Background: a small laser sits on a jointed arm that is posed by hand and held by friction. This is the arm's first link, from shoulder to elbow. Two per machine, twenty a year.

Datum: the shoulder pivot.
- Shoulder: a 2 mm pivot in a fork with a 2.7 mm gap. The fork is 6 mm wide and rounded at 3 mm radius.
- Elbow: a parallel 2 mm pivot 30 mm away. Two flat plates, also 6 mm wide with rounded ends, lie against the link, 2.5 mm apart.
- The elbow must fold at least 100° either way from straight.
- Each pivot squeezes the link with 45 to 50 N. Friction on its faces holds the pose.
- The arm's weight puts 0.010 N m on the shoulder. Hands also knock it sideways.

The ends have to fit gaps of 2.7 and 2.5 mm, so the link starts as a flat strap: 2.5 mm thick, 6 mm wide, with round ends and 2.2 mm holes. The arm's weight is no problem. It gives 0.7 MPa at the shoulder hole.

Sideways knocks are the weak direction. Between the joints nothing limits the thickness, so the middle 16 mm grows to 4.5 mm. There it is (4.5 / 2.5)³ = 5.8 times as stiff.

The thick part starts 7 mm from each pivot. The elbow's plates then meet it only at about 133° from straight, beyond the 100° asked.

PA12 powder printing suits twenty a year and gives the stepped shape in one go. Printed flat, the pivot holes stay round.

The model, in CadQuery:

```python
"""Lower link."""

import cadquery as cq

LEAD_IN = 0.3
LINK_W = 6
LINK_T = 2.5
PIVOT_HOLE = 2.2
LOWER_L = 30
LOWER_THICK, LOWER_TONGUE = 4.5, 7


def strap(length, thickness):
    """A round-ended bar from the origin along x, with a pivot hole along y at each end."""
    return (
        cq.Workplane("XZ", origin=(0, thickness / 2, 0))
        .center(length / 2, 0)
        .slot2D(length + LINK_W, LINK_W)
        .extrude(thickness)
        .faces("|Y")
        .edges()
        .chamfer(LEAD_IN)
        .pushPoints([(-length / 2, 0), (length / 2, 0)])
        .circle(PIVOT_HOLE / 2)
        .cutBlind(thickness)
    )


block = cq.Workplane("XY").box(LOWER_L - 2 * LOWER_TONGUE, LOWER_THICK, LINK_W).translate((LOWER_L / 2, 0, 0))

result = strap(LOWER_L, LINK_T).union(block)
```
